- Holds an encoder's film disc true on the rear end of a motor shaft.
- Datum: the plane where the disc sits, z = 0, z toward the shaft's end; mm.
- Shaft: 2.00 across, ground, ending at z = 0.5 with a 0.15 chamfer. The part must stay put without a screw or key.
- Disc: polyester film 0.18 thick, 22 across, bore 4.00, to be glued. Its lines stand 0.17 apart on a radius of 9.0, so it should run within about 0.03 of centre.
- A fixed bearing boss ends at z = -4.8; the shaft floats by 0.25. A fixed sensor begins 6.6 from the axis.
- 4,290 rpm, both ways, with quick reversals; almost no torque.
- Indoors, 100,000 a year.

What matters is that seat, spigot and bore share one axis. Turning cuts all three in one chucking, and free-cutting brass makes that quick.

The bore is reamed to 1.98 mm, so the hub presses onto the shaft with 0.02 mm of grip over 4.2 mm, between the bore's lead-in and the shaft's chamfer. That carries the small reversing torque and keeps the disc square. The body is 4.5 mm across, which leaves a wall of 1.26 mm, and it ends 0.8 mm short of the fixed boss, more than the float.

A flange 8 mm across and 0.8 mm thick backs the film and gives the glue a ring 2 mm wide. It stays 2.6 mm inside the sensor. The spigot is 3.96 mm across, so the disc can sit at most 0.02 mm off centre. It stands 0.5 mm high, well through the film, and ends flush with the shaft.

The model, in OpenSCAD:

```openscad
// Hub.

$fn = 96;

SPINDLE_D = 2;  // motor shaft
TIGHT_D = SPINDLE_D - 0.02;
LEAD = 0.3;  // lead-in chamfers
SMALL_LEAD = 0.15;
HUB_D = 4.5;
HUB_L = 4;
HUB_FLANGE_D = 8;
HUB_FLANGE_T = 0.8;
HUB_SPIGOT_D = 3.96;
HUB_SPIGOT_L = 0.5;

// The disc's seat is at z = 0.
module hub_profile() {
    inner = TIGHT_D / 2;
    body = HUB_D / 2;
    flange = HUB_FLANGE_D / 2;
    spigot = HUB_SPIGOT_D / 2;

    polygon([
        [inner + SMALL_LEAD, -HUB_L],
        [body - LEAD, -HUB_L],
        [body, LEAD - HUB_L],
        [body, -HUB_FLANGE_T],
        [flange, -HUB_FLANGE_T],
        [flange, 0],
        [spigot, 0],
        [spigot, HUB_SPIGOT_L],
        [inner, HUB_SPIGOT_L],
        [inner, SMALL_LEAD - HUB_L]
    ]);
}

rotate_extrude()
    hub_profile();
```
